Inside a robot's elbow joint, a hollow motor shaft spins at up to 4800 rpm while the output turns at 30 rpm. This part carries the output's angle back to an encoder and lets the cables through. Distances are from the step in the output hub that stops it, going backward.

- Output hub: 13.98 mm bore from 0 to 9 mm; the step's own bore is 12 mm.
- Motor shaft and cam: 16 mm bore, from 25 to 90 mm, not to be touched.
- Ball bearing, 15 mm bore, from 90.9 to 94.9 mm, bonded on.
- Encoder ring: 14.02 mm bore, bonded on; its front face stops at 100.9 mm and its hub is 3 mm long. It runs 0.4 mm from its reader.
- Cables: a 6 mm bundle in a sleeve 11.7 mm outside, which twists.
- Only bearing friction loads it. The joint holds grease.

With so little load, the fits set the shape. It is a tube 103.9 mm long with a 12 mm bore, turned from 304 and ground outside. The steel needs no coating, which would spoil the fits.

The middle is 14.98 mm in diameter. That leaves 0.02 mm for the bearing's adhesive and 0.5 mm all round inside the spinning shaft. Both ends step down to 14 mm, where the wall is 1 mm.

The front end is pressed into the hub with 0.02 mm of grip over 9 mm. Its shoulder lies 10 mm back, 1 mm clear of the hub, so the tube's end meets the hub's step and sets the length. The rear shoulder at 100.9 mm stops the encoder ring. The ring's place on the tube therefore depends on one turned length and not on the fitter. Small chamfers lead both ends in.

The part in FreeCAD (millimetres):

```python
"""Cable tube 20."""

import FreeCAD as App
import Part
from FreeCAD import Vector

GLUE = 0.04
PILOT = 2
BOARD_T = 1.6
FRONT_WALL = 8
RING_T = 1.5
RING_HUB_L = 3
READER_H = 0.9
READER_GAP = 0.4

# The joint's sizes
flange_t = 8
winding_h = 5
tube_d = 15
tube_end = 14
tube_bore = 12
shield_t = 4
brake_l = 17
stack_l = 10
spline_w = 7.5
cup_l = 21.5

# The stations of its stack. z = 0 is the mounting face, and the output lies toward +z.
spline_z = flange_t - PILOT
cup_z = spline_z + spline_w + cup_l
stack_z = -FRONT_WALL - 1 - winding_h
rear_z = stack_z - stack_l - winding_h - 4
shield_z = rear_z - shield_t
brake_z = shield_z - brake_l
steady_z = brake_z - 2.9
ring_z = steady_z - 0.3 - RING_T
encoder_z = ring_z - READER_GAP - READER_H
output_ring_z = encoder_z - BOARD_T - READER_H - READER_GAP


def chamfered(profile):
    """The corners of a turned section given as (diameter, z) or (diameter, z, chamfer)."""
    corners, points = [Vector(p[0] / 2, 0, p[1]) for p in profile], []
    for k, (p, here) in enumerate(zip(profile, corners)):
        beside = (corners[k - 1], corners[(k + 1) % len(corners)])
        points += [here + (other - here).normalize() * p[2] for other in beside] if len(p) > 2 else [here]
    return points


def turned(profile):
    points = chamfered(profile)
    half = Part.Face(Part.makePolygon(points + points[:1]))
    return half.revolve(Vector(0, 0, 0), Vector(0, 0, 1), 360)


def cable_tube_profile():
    """Ground all along: the front end is pressed into the output hub, and the rear shoulder sets the encoder ring's air gap.
    The hub's step, from which the brief measures, lies at z = 38, and backward is toward -z."""
    rear, shoulder, front = output_ring_z - RING_HUB_L, cup_z - 7, cup_z + 3
    return [(tube_bore, rear), (tube_end, rear, 0.2), (tube_end, output_ring_z), (tube_d - GLUE / 2, output_ring_z), (tube_d - GLUE / 2, shoulder),
            (tube_end, shoulder), (tube_end, front, 0.2), (tube_bore, front)]


result = turned(cable_tube_profile())
Part.show(result)
```
